Moves coolant in a small immersion pump: 35 L/min at 4.5 m, at about 3,300 rpm, counterclockwise from above. Sizes in mm from the chamber floor and shaft axis.
- Floor: 28 inlet in its centre. Shims set the running gap to 0.6.
- Spiral chamber wall: starts at radius 34.
- Drive: a knurled brass hub, 16 across, from 4.5 to 20.5 up, with a groove 2 wide and 0.5 deep from 8.1 up. Shim and screw washer clamp its ends. A jammed chip can bring 1.3 N m.
- Above: a fixed plate at 15.5. From that height up, a shroud of 24 bore surrounds the hub and leads to the shaft's open throat, where leakage should be small.
- Alkaline emulsion or thin oil with fine chips, 5 to 50 °C. Chips must be easy to clear.
- 6,000 a year.

Head comes from tip speed. At 65 mm across the rim runs at 3.14 x 0.065 x 3,300 / 60 = 11.2 m/s, and 11.2² / 19.6 = 6.4 m leaves a margin over 4.5 m for losses, to be tested. The rim clears the spiral wall by 1.5 mm.

Six backward-curved vanes, 6.5 mm high, hang open under a 2.5 mm disc. With no front cover, chips can't lodge in closed channels, and a straight-pull mould forms both sides. PP-GF30 stands alkaline emulsion.

Twelve radial vanes on the back, 4 mm high, spin the liquid there and lower the pressure near the shaft's throat. They clear the plate by 1.9 mm.

The plastic is moulded round the brass hub and fills its groove. A jam puts 1,300 / 8 = 163 N on about 520 mm² of knurl, only 0.3 MPa. The sleeve ends 1 mm short of the brass, so the shim bears on metal and the plastic can't creep under the screw.

CAD program (OpenSCAD, mm):

```openscad
/* Impeller. Open, with vanes swept back for running counterclockwise, as seen from above; radial back vanes take the pressure off the shaft's throat. Heights are from the pump's feet, 14.5 below the chamber floor. */

$fn = 180;

WALL = 3.5;
SHOULDER_Z = 36;
FOOT_H = 11;
IMPELLER_R = 32.5;
VANES = 6;
VANE_H = 6.5;
VANE_T = 2.2;
VANE_GAP = 0.6;
DISC_T = 2.5;
BACK_VANE_H = 4;
VANE_LINE = [[12, 0], [21, -38], [31.2, -68]];  // radius and angle, swept back
TAPER = 1;
IMPELLER_HUB_R = 10.5;
IMPELLER_HUB_Z = 19;
INSERT_D = 16;
INSERT_GROOVE = [15, 2];  // root diameter and width
SHIM_T = 1;
FLOOR_Z = FOOT_H + WALL;
SHIM_Z = SHOULDER_Z - SHIM_T;
DISC_Z = FLOOR_Z + VANE_GAP + VANE_H;
INSERT_GROOVE_Z = DISC_Z + 1;

bore = INSERT_GROOVE[0] / 2;
back = DISC_Z + DISC_T;
top = SHIM_Z - 1;
eps = 0.01;

function polar(radius, angle) = radius * [cos(angle), sin(angle)];

// Centre of the circle through three points
function arc_centre(a, b, c) =
    [(a * a) * (b.y - c.y) + (b * b) * (c.y - a.y) + (c * c) * (a.y - b.y),
     (a * a) * (c.x - b.x) + (b * b) * (a.x - c.x) + (c * c) * (b.x - a.x)]
    / (2 * (a.x * (b.y - c.y) + b.x * (c.y - a.y) + c.x * (a.y - b.y)));

// Half the thickness of a drafted vane at height z above its root
function half_t(thickness, z) = thickness / 2 - z * tan(TAPER);

// Rounded end of a vane, sunk into the disc by eps
module vane_end(thickness, height) {
    translate([0, 0, -eps])
        cylinder(h = height + eps, r1 = half_t(thickness, -eps), r2 = half_t(thickness, height), $fn = 48);
}

module vane() {
    points = [for (p = VANE_LINE) polar(p[0], p[1])];
    centre = arc_centre(points[0], points[1], points[2]);
    first = points[0] - centre;
    last = points[2] - centre;
    r = norm(first);
    from = atan2(last.y, last.x);
    to = atan2(first.y, first.x);
    root = half_t(VANE_T, -eps);
    tip = half_t(VANE_T, VANE_H);

    translate([centre.x, centre.y, 0]) {
        rotate([0, 0, from])
            rotate_extrude(angle = to - from)
                polygon([[r - root, -eps], [r + root, -eps], [r + tip, VANE_H], [r - tip, VANE_H]]);
        for (a = [from, to])
            rotate([0, 0, a])
                translate([r, 0, 0])
                    vane_end(VANE_T, VANE_H);
    }
}

module back_vane() {
    thickness = VANE_T - 0.4;
    length = IMPELLER_R - bore - 0.4;
    hull()
        for (side = [-1, 1])
            translate([(bore + IMPELLER_R) / 2 + side * (length - thickness) / 2, 0, 0])
                vane_end(thickness, BACK_VANE_H);
}

// A knurled brass bush, moulded into the impeller: it takes the key and the screw's preload.
module impeller_hub() {
    root = INSERT_GROOVE[0] / 2;
    width = INSERT_GROOVE[1];
    rotate_extrude()
        polygon([
            [0, IMPELLER_HUB_Z],
            [INSERT_D / 2, IMPELLER_HUB_Z],
            [INSERT_D / 2, INSERT_GROOVE_Z],
            [root, INSERT_GROOVE_Z],
            [root, INSERT_GROOVE_Z + width],
            [INSERT_D / 2, INSERT_GROOVE_Z + width],
            [INSERT_D / 2, SHIM_Z],
            [0, SHIM_Z]
        ]);
}

module impeller() {
    difference() {
        union() {
            rotate_extrude()
                polygon([
                    [0, DISC_Z],
                    [IMPELLER_R, DISC_Z],
                    [IMPELLER_R, back],
                    [IMPELLER_HUB_R, back],
                    [IMPELLER_HUB_R - 0.2, top],
                    [0, top]
                ]);
            translate([0, 0, DISC_Z])
                mirror([0, 0, 1])
                    for (i = [0 : VANES - 1])
                        rotate([0, 0, i * 360 / VANES])
                            vane();
            translate([0, 0, back])
                for (i = [0 : 2 * VANES - 1])
                    rotate([0, 0, i * 180 / VANES])
                        back_vane();
        }
        impeller_hub();
    }
}

impeller();
```
